Push rods carry the movement of two hand levers to the switches of a 10 kV kiosk, and both ends of each rod need a pivot, so 600 pivots are used a year. The rod is 7.94 mm thick with a 10 mm hole and swings against the face of a 12.7 mm thick crank that has an M8 thread right through it; behind the crank a fixed part can be as close as 0.3 mm. A hand force of 250 N at 263 mm pushes and pulls the rod with 1.6 kN where the switch begins to resist, as the rod then acts 40 mm from the lever's axis, and the pivot must neither pinch the rod nor work loose as it swings.

The rod must swing while the screw stays tight, which calls for a shoulder screw. The shoulder is 8.5 mm long and seats on the crank, so the 7.94 mm rod keeps 0.56 mm of play however hard the screw is tightened. Its 9.8 mm diameter turns in the 10 mm hole.

The thread is 11.5 mm long and so stays inside the 12.7 mm crank, clear of the part behind. No nut fits there, and locking compound holds the thread instead.

The rod pulls 4.25 mm from the seat, and the undercut ends 2 mm behind the seat. If the seat took none of the moment, the 6.2 mm undercut would bend there with 1600 x 6.25 / 23.4 = 427 MPa. Mild steel S235 would yield, and so would C45, which as bar of this size yields at 305 MPa normalised and about 410 MPa cold-drawn.

The screw must therefore be tight enough to keep the seat shut. The seat is a ring from 8 to 9.8 mm across, and stays shut with a clamping force over 1600 x 4.25 / 2.04 = 3.3 kN, where 2.04 mm is (9.8² + 8²) / (8 x 9.8). Tightened to 7 N m, the screw clamps with about 5 kN at a friction of 0.14. That pulls the undercut with 5000 / 30.2 = 166 MPa, or 220 MPa with the twist of tightening: too near the yield point of S235, but below that of C45.

The head is a hexagon 19 mm across flats and 5 mm high, which overlaps the hole by 4.5 mm a side and keeps the rod on. The screw is turned from hexagon bar, so the head needs no milling, and is zinc-plated.

The model, in OpenSCAD:

```openscad
// Rod screw.

$fn = 96;

INCH = 25.4;
THREAD_D = 8;
PITCH = 1.25;
UNDERCUT = [6.2, 2];  // where a thread meets a shoulder: diameter, width
PIVOT_D = 9.8;
PIVOT_FLATS = 0.75 * INCH;
PIVOT_THREAD = 11.5;
ROD_PIVOT_L = 8.5;
HEAD_H = 5;
eps = 0.01;

// A solid of revolution about z, from the (radius, height) points of its outside.
module stepped(profile) {
    rotate_extrude()
        polygon([
            [0, profile[0][1]],
            each profile,
            [0, profile[len(profile) - 1][1]]
        ]);
}

// Profile points of a thread under a shoulder at z = 0, with its chamfer and undercut.
function screw_end(d, length) =
    let (neck = UNDERCUT[0], width = UNDERCUT[1], lead = 0.8 * PITCH)
    [
        [d / 2 - lead, -length],
        [d / 2, lead - length],
        [d / 2, -width],
        [neck / 2, -width],
        [neck / 2, 0]
    ];

module hexagon(flats) {
    circle(r = flats / 2 / cos(30), $fn = 6);
}

length = PIVOT_THREAD;
shoulder = ROD_PIVOT_L;

union() {
    // the shoulder runs slightly into the head
    stepped([
        each screw_end(THREAD_D, length),
        [PIVOT_D / 2, 0],
        [PIVOT_D / 2, shoulder + eps]
    ]);
    translate([0, 0, shoulder])
        linear_extrude(HEAD_H)
            hexagon(PIVOT_FLATS);
}
```
